- Job: floor of the drive gearbox in a small cleaning robot. It carries the motor and is the lower bearing of the upright output shaft, which runs on through it to 8.4 below the underside.
- Datum: shaft axis, heights from the plate's underside, +y forward.
- Shaft: 2.0 diameter, 200 rpm. Its collar's underside is at height 4.6.
- Motor: can 20 wide, 15 high, 25 long, with a 10 mm boss on its rear. Its axis is at height 9, passes 12.5 to the left of the shaft, and is turned 35° clockwise from +y. Its front face is 12.3 beyond the nearest point to the shaft. A strap presses it down.
- Gear cover on top: inner wall faces at x −16.8 and 11.5, y −11.5, and in front parallel to the motor's front face, 1.3 short of it. Inside, the rear corners are rounded 8.8 on the left and 6.8 on the right, the front ones 0.8 and 1.3.
- Body posts below, for 2.2 screws: (−17.5, −13), (17.5, −13), (17, 14), (−10, 34).
- A swivelling ring, 10 to 12.4 across, pushes up on the underside with 3 N.
- Body wall: 47 ahead of the shaft.
- 200,000 yearly.

The motor lies straight on the plate: its axis at 9 less half its height of 7.5 leaves 1.5 mm, which becomes the plate's thickness. The swivelling ring bears on 42 mm², so 3 N gives under 0.1 MPa, and ABS will do.

A bare 1.5 mm hole would guide the shaft poorly. A boss 3 mm high lengthens the 2.2 bore to 4.5 and stops 0.1 under the collar.

The motor drops into a walled cradle with just under 0.2 play at each side. Four small ribs in it bite the can by 0.04 at axis height, and so centre it. The rear wall is notched for the motor's boss. A rib 1 mm high fits 0.1 inside the cover's walls and locates the cover before the screws go in. Those pass through 2.4 clearance holes into the posts.

Every feature points up or down, so the part is injection moulded with a plain two-part tool.

CAD program (build123d, mm):

```python
"""Gearbox plate. The origin is on the shaft's axis, 20 below the plate's underside."""

from functools import cache
from math import cos, radians, sin, tan
from build123d import *

DRAFT, CORE_DRAFT = 1.0, 0.6
PLAY = 0.2
SHAFT_D = 2.0
RUN_D = SHAFT_D + PLAY
CLEAR_D = 2.4
PLATE_Z = 20.0
PLATE_TOP = PLATE_Z + 1.5
GEARBOX_MOUNTS = [(-17.5, -13.0), (17.5, -13.0), (17.0, 14.0), (-10.0, 34.0)]
MODULE = 0.5
WHEEL_TEETH = 40
WORM_PITCH_R = 2.5
WORM_OFFSET = MODULE * WHEEL_TEETH / 2 + WORM_PITCH_R
MOTOR_SLANT = 35.0
MOTOR_FACE = 12.3
MOTOR_SIZE = (20.0, 15.0, 25.0)
WORM_Z = PLATE_TOP + MOTOR_SIZE[1] / 2
CRUSH = 0.04
CRUSH_RIBS = (4.0, 18.0)
ADD = Mode.ADD
CUT = Mode.SUBTRACT
ON_FLOOR = (Align.CENTER, Align.CENTER, Align.MIN)
ORIGIN = [(0, 0)]
SLANT = Rot(0, 0, -MOTOR_SLANT)


def both(x, y):
    return [(-x, y), (x, y)]


def shifted(points, x, y):
    return [(px + x, py + y) for px, py in points]


def discs(d, at=ORIGIN):
    with BuildSketch() as s:
        with Locations(*at):
            Circle(d / 2)
    return s.sketch


def rects(w, h, at=ORIGIN, r=0):
    with BuildSketch() as s:
        with Locations(*at):
            RectangleRounded(w, h, r) if r else Rectangle(w, h)
    return s.sketch


def span(x0, x1, y0, y1, r=0):
    return rects(x1 - x0, y1 - y0, [((x0 + x1) / 2, (y0 + y1) / 2)], r)


def outline(*points):
    """A closed outline. (x, y) is a corner, (x, y, r) a rounded one, [x, y] a point that an arc passes between its neighbours."""
    with BuildSketch() as s:
        with BuildLine():
            corners = [k for k, p in enumerate(points) if isinstance(p, tuple)]
            for a, b in zip(corners, corners[1:] + corners[:1]):
                via = points[(a + 1) % len(points)]
                ThreePointArc(points[a][:2], tuple(via), points[b][:2]) if isinstance(via, list) else Line(points[a][:2], points[b][:2])
        make_face()
        for x, y, r in [p for p in points if len(p) == 3]:
            fillet(s.vertices().sort_by_distance((x, y, 0))[0], r)
    return s.sketch


def grown(sketch, by):
    with BuildSketch() as s:
        add(sketch)
        offset(amount=by, kind=Kind.INTERSECTION)
    return s.sketch


def prism(sketch, z0, z1, mode=ADD, draft=DRAFT, plane=Plane.XY):
    """Extrudes a sketch from z0 to z1; it narrows by the draft on the way."""
    solids = []
    for face in sketch.faces():
        solid = Solid.extrude(face, (0, 0, z1 - z0))
        if draft:
            sides = [f for f in solid.faces() if abs(f.normal_at().Z) < 0.5]
            solid = solid.draft(sides, Plane.XY if z1 > z0 else -Plane.XY, draft)
        solids.append(plane.location * Pos(0, 0, z0) * solid)
    add(solids, mode=mode)


def pins(at, d, z0, z1, mode=ADD, draft=0.0):
    """Round bosses or holes, d across at z0, narrowing by the draft toward z1."""
    h = abs(z1 - z0)
    with Locations(*[Pos(x, y, z0) * Rot(0 if z1 > z0 else 180, 0, 0) for x, y in at]):
        if draft:
            Cone(d / 2, d / 2 - h * tan(radians(draft)), h, align=ON_FLOOR, mode=mode)
        else:
            Cylinder(d / 2, h, align=ON_FLOOR, mode=mode)


def spin(profile, at=ORIGIN, mode=ADD):
    """Revolves a (radius, height) outline about upright axes."""
    solid = Solid.revolve(Plane.XZ * profile.face(), 360, Axis.Z)
    add([Pos(x, y) * solid for x, y in at], mode=mode)


def bore(d, z0, z1, lead=0.25):
    """A bore on the axis, with a lead-in at both ends."""
    spin(outline((0, z0), (d / 2 + lead, z0), (d / 2, z0 + lead), (d / 2, z1 - lead), (d / 2 + lead, z1), (0, z1)), mode=CUT)


def gearbox_outline():
    cradle = SLANT * span(-WORM_OFFSET - 11.5, -WORM_OFFSET + 11.5, 5, MOTOR_FACE + MOTOR_SIZE[2] + 1.6)
    return discs(42) + span(-20.5, 20.5, -13, 31, 2) + cradle + discs(8, GEARBOX_MOUNTS)


def case_outline(inset=0.0):
    front = lambda x: (MOTOR_FACE - 0.1 - inset - x * sin(radians(MOTOR_SLANT))) / cos(radians(MOTOR_SLANT))
    left, right, rear = -18 + inset, 12.7 - inset, -12.7 + inset
    return outline((left, rear, 10 - inset), (right, rear, 8 - inset), (right, front(right), 2.5 - inset), (left, front(left), 2 - inset))


@cache
def make_gearbox_plate():
    width, _, length = MOTOR_SIZE
    rear = MOTOR_FACE + length
    with BuildPart() as p:
        prism(gearbox_outline(), PLATE_Z, PLATE_TOP, draft=0)
        pins(ORIGIN, 5.2, PLATE_TOP, PLATE_TOP + 3, draft=DRAFT)
        bore(RUN_D, PLATE_Z, PLATE_TOP + 3)
        # Motor cradle with crush ribs that centre the can, and a rib that locates the case
        prism(SLANT * span(-WORM_OFFSET - width / 2 - 1.4, -WORM_OFFSET + width / 2 + 1.4, MOTOR_FACE + 1.5, rear + 1.4), PLATE_TOP, WORM_Z + 1)
        prism(SLANT * span(-WORM_OFFSET - width / 2 - 0.2, -WORM_OFFSET + width / 2 + 0.2, MOTOR_FACE, rear + 0.2), WORM_Z + 2, PLATE_TOP, CUT)
        prism(SLANT * rects(10.6, 6, [(-WORM_OFFSET, rear)]), WORM_Z + 2, PLATE_TOP + 2.3, CUT)
        crest = width / 2 - CRUSH - (WORM_Z - PLATE_TOP) * tan(radians(CORE_DRAFT))
        ribs = [at for y in CRUSH_RIBS for at in shifted(both(crest + 0.6, MOTOR_FACE + y), -WORM_OFFSET, 0)]
        prism(SLANT * discs(1.2, ribs), PLATE_TOP, WORM_Z + 0.7, draft=CORE_DRAFT)
        prism(case_outline(1.3) - grown(case_outline(1.3), -1.0), PLATE_TOP, PLATE_TOP + 1, draft=0)
        pins(GEARBOX_MOUNTS, CLEAR_D, PLATE_Z, PLATE_TOP, CUT)
    return p.part


result = make_gearbox_plate()
```
